Design the piece that anchors a clamp bolt inside the side rail of a height-adjustable whiteboard.

- The rail's slot is 17 mm wide and 10 mm deep, behind two lips with a 9.2 mm mouth.
- The bolt is M8, with a hexagon head 13 mm across flats and 5.3 mm high. It points out through the mouth, pulls with 1,250 N and must not turn under 2 N·m.
- The lips should see no more than about 15 MPa. Outside, a 53 mm disc on the bolt backs them.
- The piece also ends the board's travel. The board is 910 mm high, and the slot is blocked 48 mm from each of its ends. The bolt stays 830 mm above the floor.
- Raised, the disc must stay clear of frame corners that cover the last 30 mm of the board. Lowered, the board must stop above the floor. Travel is at least 600 mm.
- Dry indoor use; 60,000 a year.

Two jobs set the shape: spreading the bolt's pull, and stopping the board at the right places. A bar 16.4 mm wide runs in the slot and cannot turn there. A hexagonal pocket, 13.2 mm across flats, keeps the bolt from turning in the bar.

Around the bolt a pad 20 mm long stands 0.5 mm proud, so the pressure falls where the disc backs the lips. It covers about 112 mm² of flat lip, which gives 11 MPa.

The ends are unequal on purpose. The 18 mm nose stops the raised board with the bolt 66 mm from its lower edge, which keeps the disc 9.5 mm off the corner. The 46 mm tail stops the lowered board about 13 mm above the floor; a tail as short as the nose would let it hit. Travel is 814 − 64 = 750 mm.

I mould it in glass-filled nylon. Nose and tail are hollowed to 2.2 mm walls, and 4 mm remains under the bolt's head.

CAD program (CadQuery, mm):

```python
"""Clamp plate. Runs in the track with its tail up, along X, and holds the bolt's head. A pad round the bolt bears on the lips."""

import math

import cadquery as cq

FINE_DRAFT = 0.75
BORE_DRAFT = 0.6
BOARD_H = 910
RAIL_T = 20
RAIL_WALL = 1.5
TRACK_W = RAIL_T - 2 * RAIL_WALL
CORNER_L = 30
TONGUE_L = 18
BOLT_AF = 13
BOLT_BORE = 8.5
AXIS_AT = 66  # from the raised board's lower edge
TRAVEL = 750  # the lowered board stops 13 above the floor
PLATE_W, PLATE_T, PLATE_R, PLATE_FLOOR, PLATE_WALL, PAD_L, PAD_H, HEAD_PLAY = 16.4, 9, 3, 4, 2.2, 20, 0.5, 0.2
PLATE_NOSE, PLATE_TAIL = (at - CORNER_L - TONGUE_L for at in (AXIS_AT, BOARD_H - AXIS_AT - TRAVEL))  # each meets a corner's tongue


def rounded(length, width, radius):
    return cq.Sketch().rect(length, width).vertices().fillet(radius)


def drafted(inset, top, depth, grow):
    """The plate's outline, inset, lofted down from top and grown on every side."""
    length, width, radius = PLATE_NOSE + PLATE_TAIL - 2 * inset, PLATE_W - 2 * inset, PLATE_R - inset
    upper = rounded(length, width, radius)
    lower = rounded(length + 2 * grow, width + 2 * grow, radius + grow)
    return (
        cq.Workplane("XY", origin=((PLATE_TAIL - PLATE_NOSE) / 2, 0, top))
        .placeSketch(upper, lower.moved(cq.Location(cq.Vector(0, 0, -depth))))
        .loft()
    )


pad = cq.Workplane("XY").placeSketch(rounded(PAD_L, TRACK_W - 1.2, PLATE_R)).extrude(-PAD_H)
body_h = PLATE_T - PAD_H
body = drafted(0, -PAD_H, body_h, -body_h * math.tan(math.radians(FINE_DRAFT)))

# pockets either side of a solid block round the bolt's head
pocket_top = -PAD_H - PLATE_WALL
pocket_grow = PLATE_T * math.tan(math.radians(FINE_DRAFT))
block_x = (BOLT_AF + 2.6 * PLATE_WALL) / 2
block = (
    cq.Workplane("XZ")
    .polyline([
        (-block_x, pocket_top),
        (block_x, pocket_top),
        (block_x - pocket_grow, pocket_top - PLATE_T),
        (-block_x + pocket_grow, pocket_top - PLATE_T),
    ])
    .close()
    .extrude(PLATE_W / 2, both=True)
)
pockets = drafted(PLATE_WALL, pocket_top, PLATE_T, pocket_grow).cut(block)

# hexagon for the bolt's head
head_af = BOLT_AF + HEAD_PLAY
head = (
    cq.Workplane("XY", origin=(0, 0, -PLATE_FLOOR))
    .polygon(6, head_af / math.cos(math.pi / 6))
    .workplane(offset=-PLATE_T)
    .polygon(6, (head_af + 2 * PLATE_T * math.tan(math.radians(BORE_DRAFT))) / math.cos(math.pi / 6))
    .loft(ruled=True)
)

bore = cq.Workplane(
    obj=cq.Solid.makeCone(BOLT_BORE / 2 + 0.05, BOLT_BORE / 2 - 0.05, 2 * PLATE_FLOOR, pnt=cq.Vector(0, 0, -PLATE_FLOOR))
)

result = body.union(pad).cut(pockets).cut(head).cut(bore)
```
